- Keeps rain and dust out of a tilting camera head where its rear cover meets the front shell; IP65.
- Datum: the tilt axis, seen from behind. The joint is flat and the shells' walls are 3 thick.
- Outer edge of the joint: straight sides at ±38, from 46.5 below to 59.6 above. The top is an arc of radius 70.7 about the datum, the bottom an arc of radius 50 about a point 14 below it.
- When screwed shut, posts inside the shells meet and leave a gap of 1.4 between the walls.
- Only three small screws pull the cover on.
- The cover comes off for repairs, -20 to +35 °C.
- 100 a year, plus spares.

The gap is fixed at 1.4, so what I choose is how much to fill it. Closed-cell foam 2 thick is squeezed by 30%, which takes up the unevenness of the walls without needing much force. The ring is about 370 long and 3 wide. At roughly 0.05 MPa it pushes back with 56 N, or 19 N for each screw.

Closed cells matter, as open foam would soak up water and freeze.

The ring follows the wall exactly, 3 wide, and stays clear of the posts inside it. It has no holes or tabs to tear.

A cord would need a groove, for which a 3 mm wall has no room. Foam sheet with an adhesive back is laser-cut to shape and stuck to the front shell, so it stays in place when the cover is taken off and can be peeled away when worn.

CAD program (CadQuery, mm):

```python
"""Head seal."""

import math
import cadquery as cq

SEAL_T = 2
PRINT_WALL = 3
PTZ_R = 74
HEAD_HALF = 38
HEAD_SPLIT = 22
CHIN_R = 50
CHIN_DROP = 64


def head_wall(inset=0):
    """The head's outline where it is parted, seen from behind."""
    half = HEAD_HALF - inset
    dome = math.sqrt((PTZ_R - inset) ** 2 - HEAD_SPLIT**2)
    top = math.sqrt(dome**2 - half**2)
    bottom = CHIN_R - CHIN_DROP - math.sqrt((CHIN_R - inset) ** 2 - half**2)
    return (
        cq.Workplane("XY")
        .moveTo(-half, bottom)
        .threePointArc((0, inset - CHIN_DROP), (half, bottom))
        .lineTo(half, top)
        .threePointArc((0, dome), (-half, top))
        .close()
    )


seal = head_wall().extrude(SEAL_T).cut(head_wall(PRINT_WALL).extrude(SEAL_T))

result = seal
```
